This piece closes one end of a spring balancer's tube, 343 mm outside and 324.5 inside, and is welded to it; two nested coil springs press on it from within with up to 64 kN together. The outer spring is 305 mm across with 34.9 mm wire and seats 10 mm inside the tube's end, the inner one is 228 mm across with 25.4 mm wire and seats 20 mm inside, and both must stay centred. A 60 mm pull rod passes through the middle in a bush 70 mm across and 40 long, with a wiper 70 by 7 mm outside it, and air has to get in and out as the piston moves; 40 a year.

Every feature but one is round about the same axis, so the head is turned from S355 in one piece.

A spigot of 323.5 centres it in the tube, and a 339 flange, 20 thick, lies on the tube's end. The flange's lower corner has a 4 mm chamfer, which makes the groove for the weld. 64 kN over a seam about 1,065 mm long is 60 N a millimetre, so a small weld is enough.

Inside, steps of 232 and 174 fit the bores of the outer and inner spring with about 3 mm of play. The 232 step also carries the inner spring, so two seats need only one stack of shoulders.

The steps make the middle 48 mm long, which is just enough for bush and wiper in one straight 70 mm bore. A 5.5 mm hole, 60 off the axis, lets the tube breathe.

CAD program (FreeCAD, mm):

```python
"""Balancer head. z points out of the tube, whose end lies at z = 520; z = 0 is the axis about which the balancer swings."""

import FreeCAD as App
import Part
from FreeCAD import Vector

LEAD = 0.8  # lead-in chamfers
HEAD_LEAD = 4
BUSH_D = 70
CAN_D = 343
CAN_BORE = 324.5
CAN_X = (-110, 520)
SPRING_SEAT = 510
HEAD_T = 30
SPRING_STEP, SPRING_PILOT, VENT = 10, 8, (0, -60)  # the step centres the outer spring and carries the inner one, which the pilot centres
OUTER_SPRING, INNER_SPRING = (34.925, 305), (25.4, 228)  # wire, diameter


def turned(points):
    """Revolves a profile of (radius, z) about the z axis."""
    profile = Part.makePolygon([Vector(r, 0, z) for r, z in [*points, points[0]]])
    return Part.Face(profile).revolve(Vector(0, 0, 0), Vector(0, 0, 1), 360)


def spring_pilot(spring):
    wire, d = spring
    return round(d - 2 * wire - 3)


HEAD_Z = SPRING_SEAT - SPRING_STEP - SPRING_PILOT, SPRING_SEAT + HEAD_T


def make_balancer_head():
    inside, outside = HEAD_Z
    bore_r = BUSH_D / 2
    pilot_r = spring_pilot(INNER_SPRING) / 2
    step_r = spring_pilot(OUTER_SPRING) / 2
    step_z = inside + SPRING_PILOT
    spigot_r = (CAN_BORE - 1) / 2
    rim_r = (CAN_D - 4) / 2
    can_end = CAN_X[1]

    head = turned([
        (bore_r + LEAD, inside),
        (pilot_r - LEAD, inside),
        (pilot_r, inside + LEAD),
        (pilot_r, step_z),
        (step_r - LEAD, step_z),
        (step_r, step_z + LEAD),
        (step_r, SPRING_SEAT),
        (spigot_r - HEAD_LEAD, SPRING_SEAT),
        (spigot_r, SPRING_SEAT + HEAD_LEAD),
        (spigot_r, can_end),
        (rim_r - HEAD_LEAD, can_end),
        (rim_r, can_end + HEAD_LEAD),
        (rim_r, outside - HEAD_LEAD),
        (rim_r - HEAD_LEAD, outside),
        (bore_r + LEAD, outside),
        (bore_r, outside - LEAD),
        (bore_r, inside + LEAD),
    ])
    vent = Part.makeCylinder(5.5 / 2, outside - inside + 2, Vector(*VENT, inside - 1))
    return head.cut(vent)


result = make_balancer_head()
Part.show(result)
```
